- Carries a vertical thruster tunnel of an underwater vehicle from the end of its pipe out to the hull's skin, flush.
- Datum: centre of the pipe's end, at station x = 710 from the nose, 150 to starboard of the hull's axis and 150 above it. The tunnel is upright.
- Pipe: 160 outside, 142.6 bore. Four screw pilots in its end, on a 151.3 circle at 45°.
- Casing opening: 180 diameter.
- Skin: four-arc oval, crown arc 18° to each side. Half width 380 − 270((835 − x)/715)²; half height 210√(1 − ((835 − x)/840)²).
- A guard disc, 159.4 across and 8 thick, lies inside on the same four 2.9 mm screws and must stay below the skin.
- Sea water; water flows both ways.
- 24 a year.

The skin slopes across the opening, so the piece stands about 21 high outboard and 55 inboard. No turned ring gives that edge. At 24 a year I print it solid in PETG, with its flat flange on the bed and no tool to pay off.

The outside is 179, which leaves 0.5 all round in the casing. The flange is 4 thick and reaches in as far as the pipe's wall, so it continues the 142.6 bore. Four 3.4 holes pass the guard's screws into the pipe, and these hold the mouth as well.

Above the flange the bore opens to 160. That makes a seat for the 159.4 guard and leaves a 9.5 wall. The guard's top lies 12 above the pipe, below even the lowest edge. The top is cut to the hull's own surface, and its inner edge is rounded at 3 mm so that water turns in without a sharp lip.

The part in CadQuery (millimetres):

```python
"""Right lift mouth."""

import math
import cadquery as cq

HALF_W, HALF_H, CROWN = 380, 210, 18  # four-arc oval; the crown arc spans 18 degrees to each side
RING_X = 120
RING_R = 110
BOW_X = 835
BOW_AXIS = 840  # half axis of the end profile
LIFT_X, LIFT_Y = 710, 150
LINER_D = 160
LINER_WALL = 8.7
LIFT_LINER_L = 300
MOUTH_D = 179
MOUTH_BORE = 160
MOUTH_LIP = 3
MOUTH_FLANGE = 4


def sin(degrees):
    return math.sin(math.radians(degrees))


def cos(degrees):
    return math.cos(math.radians(degrees))


def hull_row(x):
    """Half width and half height at a station."""
    return HALF_W - (HALF_W - RING_R) * ((BOW_X - x) / (BOW_X - RING_X)) ** 2, HALF_H * math.sqrt(1 - ((BOW_X - x) / BOW_AXIS) ** 2)


def oval(x):
    """Half width, half height and flank radius."""
    w, h = hull_row(x)
    return w, h, w - (w - h) * sin(CROWN) / (sin(CROWN) + cos(CROWN) - 1)


def hull_section(x):
    """The whole oval at a station."""
    w, h, r = oval(x)
    a = 90 - CROWN
    y, z = w - r + r * cos(a), r * sin(a)
    return (
        cq.Workplane("YZ", origin=(x, 0, 0))
        .moveTo(y, -z)
        .threePointArc((w, 0), (y, z))
        .threePointArc((0, h), (-y, z))
        .threePointArc((-w, 0), (-y, -z))
        .threePointArc((0, -h), (y, -z))
        .close()
        .val()
    )


def hull(x0, x1, rows=7):
    """The hull between two stations. Sections crowd toward the nose, where the outline turns fastest."""
    a, b = (math.asin((x - BOW_X) / BOW_AXIS) for x in (x0, x1))
    sections = [hull_section(BOW_X + BOW_AXIS * math.sin(a + (b - a) * k / (rows - 1))) for k in range(rows)]
    return cq.Workplane(obj=cq.Solid.makeLoft(sections))


GUARD_PCD = LINER_D - LINER_WALL

guard_screws = (
    cq.Workplane("XY", origin=(0, 0, -1))
    .polarArray(GUARD_PCD / 2, 45, 360, 4)
    .circle(3.4 / 2)
    .extrude(MOUTH_FLANGE + 2)
)

result = (
    cq.Workplane("XY")
    .circle(MOUTH_D / 2)
    .circle(LINER_D / 2 - LINER_WALL)
    .extrude(150)
    .cut(cq.Workplane("XY", origin=(0, 0, MOUTH_FLANGE)).circle(MOUTH_BORE / 2).extrude(150))
    .intersect(hull(LIFT_X - 95, LIFT_X + 95, rows=5).translate((-LIFT_X, -LIFT_Y, -LIFT_LINER_L / 2)))
    # upper rim of the bore
    .edges()
    .filter(lambda e: e.BoundingBox().zmin > MOUTH_FLANGE + 1 and e.BoundingBox().xmax < (MOUTH_BORE + MOUTH_D) / 4)
    .fillet(MOUTH_LIP)
    .cut(guard_screws)
)
```
